Lower fuselage half of a 623 g folding quadcopter; it carries everything else. x/y/z in mm: sideways, rearward from a point 91 behind the nose, up from the ground.

Front arms, 11 wide, pivot at ±25/−28.5/59.5 (underside) and swing from 30° ahead of abeam to straight back; rear arms, at ±28.5/64.5/19.5, from 30° behind abeam to straight forward. Stop them at both ends; folded, they centre on x ±32 and ±31.5. Each pivot post has a 12 x 9 x 1.2 flange, threaded M2 from below; the upper shell holds its top. Each rotor lifts 4.6 N, 113 out.

Also to hold: gimbal dampers, neck 4, ±15/−70 and −50/62.5; gimbal board, 0/−74 and −46/68.2; flight board grommets, bore 3.6, ±15.3/−12 and 50/28.8; video module, 3 W, ±16.5/0 and 38/16, its card on the right at y 19, z 21; belly cover, ±12/−24 and 63/10; upper shell, ±26.3/−68 and −53/70, ±12.5/−38.8/66, ±24.6/79.5/31.3; battery tray, screwed into the grommets' pins at z 33.2; socket for the roof's leads, 12 x 4.4, at 0/−38.2/59.3; nose lamps and grille.

60,000 a year.

So many fixing points at so many heights call for one moulding, and 60,000 a year pays for its tool. I use ABS with 1.5 mm walls, drawn vertically.

The arms' slots open upward, so the core forms them, and their end walls are the stops. An arm's lift puts 4.6 × 113 = 520 N mm on its post. Its flange therefore sits in a fitted pocket 1.2 mm deep, which also keeps it from turning, with 1.1 mm or more of floor left under it for the M2 screw; only the front flanges' inner corners reach out, by up to 2.6 mm, over the open tub. The nose floor is 2.3 mm thick to allow this.

The gimbal hangs in a recess whose ceiling has four 4 mm holes for the damper necks. Posts rise from the floor for the boards, and the grommets sit on pins. Six dovetail pockets hold the long side walls to the upper shell between its screws.

Nine slots in the front wall of the tub let air in for the 3 W video module. These and the card slot are the only features that need slides.

CAD program (build123d, mm):

```python
"""Hull."""

import math
from collections import namedtuple
from functools import cache
from build123d import *

SIDES = (1, -1)  # left, right


def rect(a0, a1, b0, b1, r=0):
    """Corners (a, b, radius) of a rectangle."""
    return [(a0, b0, r), (a1, b0, r), (a1, b1, r), (a0, b1, r)]


def centred(width, height, r=0, a=0, b=0):
    return rect(a - width / 2, a + width / 2, b - height / 2, b + height / 2, r)


def pairs(*places):
    """Each place (x, y), on the left and on the right."""
    return [(side * x, y) for x, y in places for side in SIDES]


WALL = 1.5
DRAFT = 1
PLAY, GLUE = 0.2, 0.05  # between moulded pieces that move; at each side of a glued one
Screw = namedtuple("Screw", "d pilot clear boss sink cup")  # thread, cored pilot, clearance hole, boss, counterbore, tube round it
SCREW, SMALL_SCREW = Screw(1.7, 1.3, 1.9, 4, 3.8, 6.2), Screw(1.4, 1.1, 1.6, 3.4, 3, 5)  # thread-forming
BELLY_Z = 10
SHOULDER_Z = 57
SIDE_DRAFT = 0.7
NOSE_INNER, NOSE_OUTER = (16.8, -89.6), (32.6, -75.6)
PLAN = [(0, -91.3, 140), (*NOSE_INNER, 4), (*NOSE_OUTER, 5), (37.2, -17, 3), (21.6, -2.5, 36), (21.6, 86.4, 3), (0, 88.2, 120)]
KNUCKLE_Z = [66.3, 65.8, 62, 59, 59]  # where the nose's wall turns under
CHIN = [11, 7, 3, 1, 1]  # and how far its underside lies in, edge by edge
TUB = [(19.6, -35.7, 2), (22.4, -30, 2), (22.4, 87.2, 3), (0, 89, 120)]
NOSE_SEAM_Z, LINTEL_Z, TAIL_SEAM_Z = 73.5, 71.3, 31.3
SEAM = [(-120, NOSE_SEAM_Z), (-50.5, NOSE_SEAM_Z), (-50, LINTEL_Z), (1, LINTEL_Z), (3, 56.5), (16, 56.5), (40, TAIL_SEAM_Z), (120, TAIL_SEAM_Z)]  # (y, z)
HOUSING = [(19, 41.8), (36.6, 47.4, 0.8), (36.6, 71, 0.8), (21.2, 88), (19, 86)]  # rear hinge housing
HOUSING_Z = 13.5
GRILLE = (22.4, 1.4)
GRILLE_Z = 67.2
LAMP = [(1.6, 68), (19, 64.6), (19.4, NOSE_SEAM_Z), (0.6, NOSE_SEAM_Z)]  # (along the nose's corner face, z)
LAMP_DEPTH = 4
LAMP_LIGHT = (9.5, 8.2, 65)
NOSE_SCREWS, TAIL_SCREWS, NOSE_SCREW_Z = pairs((26.3, -68), (26.3, -53)), pairs((24.6, 79.5)), 70  # a driver passes beside the gimbal
HINGE_SCREWS, HINGE_SCREW_Z, CUP_RIM = pairs((12.5, -38.8)), 66, 1.2  # beside the front hinges; the rims of the hull's cups guide the shell's bosses
SHELL_SCREWS = [(NOSE_SCREWS, NOSE_SCREW_Z), (HINGE_SCREWS, HINGE_SCREW_Z), (TAIL_SCREWS, TAIL_SEAM_Z)]
DOVETAIL, DOVETAIL_Y, DOVETAIL_REACH = [(19.6, 1.5), (21.45, 3)], (9.5, 22, 33), (4, 5.5)  # tongues that lock the side walls: (x, half width), places, above and below the seam
BAY, BAY_Z, BAY_HOLE = rect(-20, 20, -77, -43, 7), 62.5, 14  # recess for the gimbal's damper plate
BAY_SLOT, BAY_SLOT_AT = (6.2, 2.4, 0.8), (6.2, -47.4)  # one each side, for the gimbal's leads
HATCH = rect(-12, 12, -18, 57, 3)
BELLY_SCREWS = pairs((12, -24), (12, 63))
VIDEO_POSTS = pairs((16.5, 0), (16.5, 38))
VIDEO_Z = 16
TRAY_POSTS, GROMMET_Z, GROMMET = pairs((15.3, -12), (15.3, 50)), 28.8, (3.6, 5, 7, 1.6)  # bore, neck, flange, its thickness
FLIGHT_T = 1.2
TRAY_LEG_Z = GROMMET_Z + 2 * GROMMET[3] + FLIGHT_T
GIMBAL_BOARD_Z = 68.2
GIMBAL_POSTS = [(0, -74), (0, -46)]
ROOF_SOCKET = (12, 4.4, 5)
ROOF_SOCKET_Y = -38.2
CARD_SLOT = centred(12, 2, 0.5, 19, 21)  # microSD, on the right side
AIR_INLET, AIR_INLET_AT, AIR_INLET_PITCH = (1.6, 8, 0.6), (0, 18), 3
Arm = namedtuple("Arm", "pivot z angle fold length offset eave ridge pod_top dish step screws")
FOLD = 120
FRONT = Arm((25, -28.5), 59.5, -30, FOLD, 112.5, 7, (14.2, 12.6), (18.5, 16), 11, 3, 22.3, (34, 72))
REAR = Arm((28.5, 64.5), 19.5, 30, -FOLD, 107.5, 3, (14.2, 10), (17.8, 12.4), 7.7, 1.2, 19.6, (32, 66))
ARM_W = 11
EYE_R = 5.2
POST_FLANGE = centred(12, 9, 2)
POST_FLANGE_T = 1.2
POST_FOOT = -PLAY - POST_FLANGE_T
HINGE_FLOOR_Z = {FRONT: SHOULDER_Z, REAR: REAR.z - 2.6}  # the hull's underside, where the post's screw bears
YAW_Y = -60
DAMPERS = pairs((15, -10), (15, 10))
DAMPER_NECK = 4
CUT, KEEP, ASIDE = Mode.SUBTRACT, Mode.INTERSECT, Mode.PRIVATE


def tan(degrees):
    return math.tan(math.radians(degrees))


def both_sides(half):
    """A whole outline from its corners at a >= 0."""
    return [*half, *((-a, *rest) for a, *rest in reversed(half) if a)]


def inset(corners, by):
    """The outline with its edges moved inward: by one distance, or by one for the edge after each corner."""
    n, points = len(corners), [Vector(*c[:2]) for c in corners]
    by = by if isinstance(by, (list, tuple)) else [by] * n
    hand = math.copysign(1, sum(points[k - 1].cross(points[k]).Z for k in range(n)))
    moved = []
    for k, corner in enumerate(corners):
        p, q = (points[k] - points[k - 1]).normalized(), (points[(k + 1) % n] - points[k]).normalized()
        turn = hand * p.cross(q).Z
        point, r = points[k] + (q * by[k - 1] - p * by[k]) / turn, corner[2] if len(corner) > 2 else 0
        moved.append((point.X, point.Y, r and max(r - math.copysign(1, turn) * max(by[k - 1], by[k]), min(r, 0.3))))
    return moved


def spot(a, b, level, along):
    """The point (a, b) of a sketch that lies across the axis named, at that level on it."""
    return Vector({"x": (level, a, b), "y": (a, level, b), "z": (a, b, level)}[along])


def outline(corners, level, along="z"):
    """A closed wire with rounded corners, at one level or at one for each corner."""
    n = len(corners)
    points = [spot(c[0], c[1], h, along) for c, h in zip(corners, level if isinstance(level, list) else [level] * n)]
    bends = []
    for k, corner in enumerate(corners):
        p, q = (points[k] - points[k - 1]).normalized(), (points[(k + 1) % n] - points[k]).normalized()
        back = (corner[2] if len(corner) > 2 else 0) * tan(p.get_angle(q) / 2)
        bends.append((points[k] - p * back, p, points[k] + q * back))
    edges = []
    for k, (start, heading, end) in enumerate(bends):
        if (end - start).length > 1e-6:
            edges.append(Edge.make_tangent_arc(start, heading, end))
        if (bends[(k + 1) % n][0] - end).length > 1e-6:
            edges.append(Edge.make_line(end, bends[(k + 1) % n][0]))
    return Wire(edges)


class Ruled(BasePartObject):
    """A ruled loft through (corners, level) sections."""

    def __init__(self, sections, along="z", mode=Mode.ADD):
        super().__init__(Solid.make_loft([outline(corners, level, along) for corners, level in sections], ruled=True), mode=mode)


class Prism(BasePartObject):
    """An outline extruded from start to end; it narrows on the way by the draft."""

    def __init__(self, corners, start, end, draft=DRAFT, along="z", mode=Mode.ADD):
        if draft:
            solid = Solid.make_loft([outline(corners, start, along), outline(inset(corners, abs(end - start) * tan(draft)), end, along)], ruled=True)
        else:
            solid = Solid.extrude(Face(outline(corners, start, along)), spot(0, 0, end - start, along))
        super().__init__(solid, mode=mode)


class Peg(BasePartObject):
    """A boss or cored hole of diameter d at start; it narrows toward end by the draft."""

    def __init__(self, d, start, end, draft=DRAFT, along="z", at=(0, 0), mode=Mode.ADD):
        plane, length = Plane(spot(*at, start, along), z_dir=spot(0, 0, end - start, along)), abs(end - start)
        solid = Solid.make_cone(d / 2, d / 2 - length * tan(draft), length, plane) if draft else Solid.make_cylinder(d / 2, length, plane)
        super().__init__(solid, mode=mode)


def pilot(screw, mouth, depth, along="z", at=(0, 0)):
    """Cores the hole for a thread-forming screw, with its lead-in; depth is signed."""
    Peg(screw.pilot + 0.06, mouth, mouth + depth, 0.6, along, at, mode=CUT)
    Peg(screw.d + 0.1, mouth, mouth + math.copysign(0.4, depth), 35, along, at, mode=CUT)


def housing(side, wall=0.0, inner=None):
    """The plan of a rear hinge housing; inner: how far its edge toward the tub lies in."""
    return [(side * x, y, r) for x, y, r in inset(HOUSING, [wall, wall, wall, wall, wall if inner is None else inner])]


def below_seam():
    return Prism([*SEAM, (120, -40), (-120, -40)], -80, 80, 0, "x", mode=ASIDE)


def seam_z(y):
    (y0, z0), (y1, z1) = next((a, b) for a, b in zip(SEAM, SEAM[1:]) if a[0] <= y < b[0])
    return z0 + (z1 - z0) * (y - y0) / (y1 - y0)


def dovetails(play=0.0):
    """Tongues under the upper shell's side walls or, with play, their pockets in the hull."""
    above, below = DOVETAIL_REACH
    plan = [*DOVETAIL, *((x, -half) for x, half in DOVETAIL[::-1])]
    return [Prism(inset([(side * x, y + half) for x, half in plan], -play), seam_z(y) + above, seam_z(y) - below - 4 * play, 0.6, mode=ASIDE) for y in DOVETAIL_Y for side in SIDES]


def nose_plan():
    """The shoulders' plan, ending where it has run into the tub."""
    return both_sides([*PLAN[:5], (PLAN[5][0], 17)])


@cache
def nose(wall=0.0):
    """The hull's tray under the nose and shoulders, or the room that far inside it."""
    plan, floor = nose_plan(), SHOULDER_Z + wall * (FRONT.z - PLAY - SHOULDER_Z) / WALL
    knuckle = [max(z + wall / 2, floor + 0.8) for z in [*KNUCKLE_Z, KNUCKLE_Z[-1]]]
    chin = [d + wall * 0.7 + 0.3 for d in CHIN]
    bottom = [(x, y, r and min(r, cap)) for (x, y, _), (*_, r), cap in zip(inset(plan, [*chin, wall, *chin[::-1]]), [(*c, 0)[:3] for c in plan], [60, 3, 3, 2, 36, 0, 0, 36, 2, 3, 3])]
    with BuildPart() as body:
        Ruled([(inset(plan, wall - 0.5), NOSE_SEAM_Z + 1 + wall), (inset(plan, wall - 0.1), [*knuckle, *knuckle[:0:-1]]), (bottom, floor)])
    return body.part


def tub(wall=0.0):
    plan, top = both_sides(TUB), SHOULDER_Z + 1.5
    low = BELLY_Z + 1.5 + wall
    lean = (top - low) * tan(SIDE_DRAFT)
    return Ruled([(inset(plan, wall), top + 2 * wall), (inset(plan, wall + lean), low), (inset(plan, wall + lean + 1), BELLY_Z + wall)], mode=ASIDE)


def nose_floor_z():
    return FRONT.z - PLAY


def lamp_place(side=1):
    """The nose's corner face: x along it, y into the nose."""
    (x0, y0), (x1, y1) = NOSE_INNER, NOSE_OUTER
    return Location((side * x0, y0, 0), (0, 0, side * math.degrees(math.atan2(y1 - y0, x1 - x0))))


def lamp_light_places():
    along, behind, z = LAMP_LIGHT
    return [lamp_place(side) * Location((side * along, behind, z)) for side in SIDES]


def arm_slot(arm, side):
    """All that an arm's tongue sweeps; its two ends are the stops."""
    turn, far = arm.fold / FOLD, 45
    outer, inner = -turn * (arm.offset + ARM_W / 2), -turn * (arm.offset - ARM_W / 2)
    open_, shut = (Location(arm.pivot, arm.angle + a) for a in (0, arm.fold))
    points = [place * Location(p) for place, p in ((open_, (-6, outer)), (open_, (far, outer)), (shut, (far, inner)), (shut, (14, inner)), (shut, (0, turn * (EYE_R + 0.4))))]
    corners = [(side * p.position.X, p.position.Y) for p in points]
    corners.insert(2, (side * (arm.pivot[0] + 60), arm.pivot[1] + turn * 35))
    return Prism(corners, arm.z - PLAY, arm.z + 40, -0.6, mode=ASIDE)


def shell_screw_wells():
    """Counterbores of the screws that close the shells."""
    return [Peg(SCREW.sink, z - WALL, z - 22, -0.6, at=at, mode=ASIDE) for places, z in SHELL_SCREWS for at in places]


def gimbal_bay(wall=0.0):
    return Prism(inset(BAY, -wall), BAY_Z + wall, SHOULDER_Z - 1, -2, mode=ASIDE)


def air_inlets():
    return [Prism(centred(*AIR_INLET, k * AIR_INLET_PITCH, AIR_INLET_AT[1]), TUB[0][1] + 2.6, TUB[0][1] - 1, -DRAFT, "y", mode=ASIDE) for k in range(-4, 5)]


def card_slot():
    return Prism(CARD_SLOT, -20, -23, -DRAFT, "x", mode=ASIDE)


def grille_notch(more=0.0):
    return [(GRILLE[0] / 2 + more, GRILLE_Z - more), (GRILLE[0] / 2 + 0.15 + more, NOSE_SEAM_Z), (-GRILLE[0] / 2 - 0.15 - more, NOSE_SEAM_Z), (-GRILLE[0] / 2 - more, GRILLE_Z - more)]


@cache
def make_hull():
    with BuildPart() as sockets:  # the nose's wall is thicker round the lamps
        for side in SIDES:
            with Locations(lamp_place(side)):
                Prism(centred(21, LAMP_DEPTH + 1, 0, side * 10.2, (LAMP_DEPTH - 1) / 2), NOSE_SEAM_Z - 1.5, SHOULDER_Z, -DRAFT)
        with Locations(*lamp_light_places()):
            Peg(SMALL_SCREW.boss, 0, SHOULDER_Z - LAMP_LIGHT[2], -DRAFT)
        for places, z in SHELL_SCREWS[:2]:
            with Locations(*places):
                Peg(SCREW.cup, z + CUP_RIM, SHOULDER_Z, -0.6)
                Peg(SCREW.boss + 2 * GLUE, z, z + CUP_RIM, -10, mode=CUT)
        add(gimbal_bay(WALL - 0.1))
        add(nose(WALL / 2), mode=KEEP)
    with BuildPart() as hull:
        add(nose())
        add(tub())
        for side in SIDES:
            Prism(housing(side), TAIL_SEAM_Z, HOUSING_Z)
        add(below_seam(), mode=KEEP)
        add(nose(WALL), mode=CUT)
        add(tub(WALL), mode=CUT)
        for side in SIDES:
            Prism(housing(side, WALL, 0), TAIL_SEAM_Z + 1, REAR.z - PLAY, mode=CUT)
            Prism([(side * 23.2, 44.8), (side * 34.7, 48.6), (side * 34.7, 70.4), (side * 30, 75.4), (side * 23.2, 75.4)], HOUSING_Z - 1, HINGE_FLOOR_Z[REAR], mode=CUT)  # cored from below
            for arm in (FRONT, REAR):
                add(arm_slot(arm, side), mode=CUT)
        add(sockets.part)
        add(gimbal_bay(), mode=CUT)
        # posts for the boards, the tray and the belly cover
        floor = BELLY_Z + 1
        with Locations(*TAIL_SCREWS):
            Peg(SCREW.cup - 0.6, TAIL_SEAM_Z, HOUSING_Z + 1, -0.6)
        with Locations(*VIDEO_POSTS, *BELLY_SCREWS):
            Peg(SCREW.boss, VIDEO_Z, floor, -DRAFT)
        with Locations(*GIMBAL_POSTS):
            Peg(SCREW.boss, GIMBAL_BOARD_Z, BAY_Z + 1, -DRAFT)
        for x, y in TRAY_POSTS:
            Peg(SCREW.boss + 0.2, GROMMET_Z, floor, -0.6, at=(x, y))
            Peg(GROMMET[0], GROMMET_Z, TRAY_LEG_Z, 0.6, at=(x, y))
            Prism(centred(6, 0.9, 0, x + math.copysign(2.5, x), y), REAR.z - 1, floor + 1, -0.6)
            Prism(centred(7, 0.9, 0, x, y), GROMMET_Z, floor, -0.6)
        for side in SIDES:  # the roof socket stands between these
            Prism(centred(1, ROOF_SOCKET[1], 0, side * (ROOF_SOCKET[0] / 2 + 0.5 + GLUE), ROOF_SOCKET_Y), nose_floor_z() - 0.2, nose_floor_z() + 2.5, 0)
        # openings
        Prism(HATCH, BELLY_Z - 1, BELLY_Z + 2, 0, mode=CUT)
        Peg(BAY_HOLE, BAY_Z - 1, BAY_Z + 2, 0, at=(0, YAW_Y), mode=CUT)
        with Locations(*[(x, YAW_Y + y) for x, y in DAMPERS]):
            Peg(DAMPER_NECK, BAY_Z - 1, BAY_Z + 2, 0, mode=CUT)
        with Locations(*pairs(BAY_SLOT_AT)):
            Prism(centred(*BAY_SLOT), BAY_Z - 1, BAY_Z + 2, 0, mode=CUT)
        add([*air_inlets(), card_slot(), *dovetails(GLUE)], mode=CUT)
        Prism(grille_notch(), PLAN[0][1] - 2, PLAN[0][1] + 4, 0, "y", mode=CUT)
        for side in SIDES:
            with Locations(lamp_place(side)):
                Prism([(side * a, z) for a, z in LAMP], -2, LAMP_DEPTH + 0.6, 0, "y", mode=CUT)
            for arm in (FRONT, REAR):
                with Locations(arm_place(arm, side)):
                    Prism(inset(POST_FLANGE, -0.05), 0, POST_FOOT, 0, mode=CUT)
                    Prism(inset(POST_FLANGE, -0.05), -PLAY - 0.3, -PLAY + 0.05, -40, mode=CUT)
                    Peg(2.2, 0, HINGE_FLOOR_Z[arm] - arm.z, 0, mode=CUT)
        add(shell_screw_wells(), mode=CUT)
        for places, z in SHELL_SCREWS:
            with Locations(*places):
                Peg(SCREW.clear, z - 2, z + 1, 0, mode=CUT)
        for places, z, depth in ((VIDEO_POSTS, VIDEO_Z, -4.8), (BELLY_SCREWS, BELLY_Z, 4.8), (GIMBAL_POSTS, GIMBAL_BOARD_Z, -4.6), (TRAY_POSTS, TRAY_LEG_Z, -5.5)):
            for at in places:
                pilot(SCREW, z, depth, at=at)
        for place in lamp_light_places():
            pilot(SMALL_SCREW, LAMP_LIGHT[2], -3.8, at=tuple(place.position)[:2])
    return hull.part


def arm_place(arm, side):
    return Location((side * arm.pivot[0], arm.pivot[1], arm.z), (0, 0, 90 - side * (90 - arm.angle)))


result = make_hull()
```
